A see-through door for the side of a test machine, 20 a year. It closes flush in an opening 820 mm wide and 470 mm high and swings outward. Datum: the opening's middle, x toward the free edge. Two bought hinges have their M5 holes at x = -388, 150 mm above and below the middle. At x = 396.5 a magnetic catch with a safety switch pulls with 40 N on a steel plate, held by two M5 screws 50 mm apart, one above the other and centred 65 mm below the middle. A bow handle with 120 mm between its M5 screws has to be carried too. Catch and hinges suit a leaf 5 mm thick. Opening it should take less than 80 N.

A frame round the pane would add corners and joints without need: the fittings accept a 5 mm leaf, so the door is a single routed sheet of polycarbonate. It is 814 x 464 mm, which leaves 3 mm all round, and weighs 0.814 x 0.464 x 6 = 2.3 kg.

Hinged at one edge, that weight pulls at the upper hinge with about 22 x 407/300 = 30 N, little for one M5 screw in a 5.5 mm hole. The hinge holes lie 19 mm in from the edge.

The handle stands upright 310 mm from the free edge, level with the catch, so that a pull doesn't twist the leaf. There it needs 40 x 805/506 = 64 N to break the magnet free. All six holes are 5.5 mm, and the corners have a radius of 3 mm.

CAD program (CadQuery, mm):

```python
"""Side door."""

import cadquery as cq

DEPTH = 900
P = 40
SIDE_SPAN = DEPTH - 2 * P
Z_HOOD = 1510
GLASS = 5
DOOR_GAP = 3
HINGE_HOLE = 21
SIDE_SEAM = 1020
SIDE_DOOR_W = SIDE_SPAN - 2 * DOOR_GAP
SIDE_DOOR_H = Z_HOOD - P / 2 - SIDE_SEAM - 2 * DOOR_GAP
SIDE_HINGE_Z = 150
BOW, BOW_IN, BOW_Z = 120, 310, -65
STRIKE_H = 13.5


def pair(a, b=0, at=(0, 0)):
    return [(at[0] + i * a / 2, at[1] + i * b / 2) for i in (-1, 1)]


def shifted(points, *offsets):
    return [(u + a, v + b) for a, b in offsets for u, v in points]


STRIKE_SCREWS = pair(50)
UPRIGHT_STRIKE = [(v, u) for u, v in STRIKE_SCREWS]
CLEARANCE_HOLE = {3: 3.4, 4: 4.5, 5: 5.5, 6: 6.6, 8: 9}

result = (
    cq.Workplane("XY")
    .box(SIDE_DOOR_W, SIDE_DOOR_H, GLASS, centered=(True, True, False))
    .edges("|Z")
    .fillet(3)
    .faces(">Z")
    .workplane(origin=(0, 0, GLASS))
    .pushPoints(
        pair(0, 2 * SIDE_HINGE_Z, (HINGE_HOLE - 2 - SIDE_DOOR_W / 2, 0))
        + pair(0, BOW, (SIDE_DOOR_W / 2 - BOW_IN, BOW_Z))
        + shifted(UPRIGHT_STRIKE, (SIDE_SPAN / 2 - STRIKE_H, BOW_Z))
    )
    .hole(CLEARANCE_HOLE[5])
)
```
